Each fibre plug ships with its polished tip covered. The ceramic ferrule is 2.499 mm in diameter and stands in a round recess of the plug's nose. Measured from the adapter's latch plane, the recess floor is at 0.1 mm, the nose ends at 5.4, and the tip is at 7.35. The recess is 4.85 mm in diameter, and the ferrule comes through a 2.8 mm hole in its floor.

The cover must hold on by itself in a bag and come off with two fingers. Nothing may touch the tip. The ferrule is sprung, so putting the cover on should not leave it pushed back. Trapped air must be able to escape. Technicians may put it back on many times. It keeps out dust only, indoors. We use 800,000 a year, and most are thrown away, so it must be cheap.

A throwaway cover that must grip ceramic gently suits polypropylene, moulded in a plain two-plate tool.

The tube is 4.0 mm outside at its mouth, so it enters the 4.85 mm recess freely and seats on the floor at 0.1 mm. That sets its depth without leaning on the ferrule.

Inside, three flat lands lie on a 2.44 mm circle and press the ferrule by about 0.03 mm each, from x = 3.0 forward. Between them the bore is 2.65 mm, and air leaves that way. A full round bore that tight would trap it. The mouth is wider, with a taper up to the lands, to find the ferrule.

The blind end is at 9.0 mm, 1.65 clear of the tip. A flange 5.0 mm across and 1.8 long gives the fingers an edge. A dimple in its face leaves a 0.8 mm end wall, close to the tube's thickness.

The model, in CadQuery:

```python
"""Dust cap."""

from math import radians, tan
import cadquery as cq

DRAFT = 0.5
SLOPE = tan(radians(DRAFT))
PLAY = 0.1  # on the diameter: widens the mouth, and runs its taper in past the lands
NOSE_FLOOR = 0.1
CAP_D, CAP_MOUTH, CAP_END = 4.0, NOSE_FLOOR, 10.8
CAP_BORE, CAP_FLOOR, LANDS_D, LANDS_START = 2.65, 9.0, 2.44, 3.0
FLANGE_D, FLANGE_L, DIMPLE_D, DIMPLE_L = 5.0, 1.8, 3.0, 1.0


def across(x):
    """The plane square to the plug's axis at x."""
    return cq.Workplane("YZ", origin=(x, 0, 0))


def turned(*corners):
    """A solid round the plug's axis, from the corners (x, diameter) of its section."""
    return (
        cq.Workplane("XY")
        .polyline([(x, d / 2) for x, d in corners])
        .close()
        .revolve(360, (0, 0, 0), (1, 0, 0))
    )


def rod(start, end, d, slope=0):
    """A round length that opens by slope from d at start."""
    return turned((start, 0), (start, d), (end, d + 2 * slope * abs(end - start)), (end, 0))


# three lands grip along the ferrule, and the air passes between them
bore = (
    across(CAP_MOUTH)
    .circle(CAP_BORE / 2)
    .extrude(CAP_FLOOR - CAP_MOUTH)
    .intersect(across(CAP_MOUTH).polygon(3, 2 * LANDS_D).extrude(CAP_FLOOR - CAP_MOUTH))
)
mouth = turned(
    (CAP_MOUTH, 0),
    (CAP_MOUTH, CAP_BORE + 0.4),
    (CAP_MOUTH + 0.3, CAP_BORE + PLAY),
    (LANDS_START - 0.5, CAP_BORE + PLAY),
    (LANDS_START, LANDS_D - PLAY),
    (LANDS_START, 0),
)

cap = (
    across(CAP_END - FLANGE_L)
    .circle(FLANGE_D / 2)
    .extrude(FLANGE_L)
    .faces(">X")
    .edges()
    .fillet(0.4)
    .union(rod(CAP_MOUTH, CAP_END - FLANGE_L, CAP_D, SLOPE))
    .cut(rod(CAP_END, CAP_END - DIMPLE_L, DIMPLE_D, -0.4))
    .cut(bore)
    .cut(mouth)
)

result = cap
```
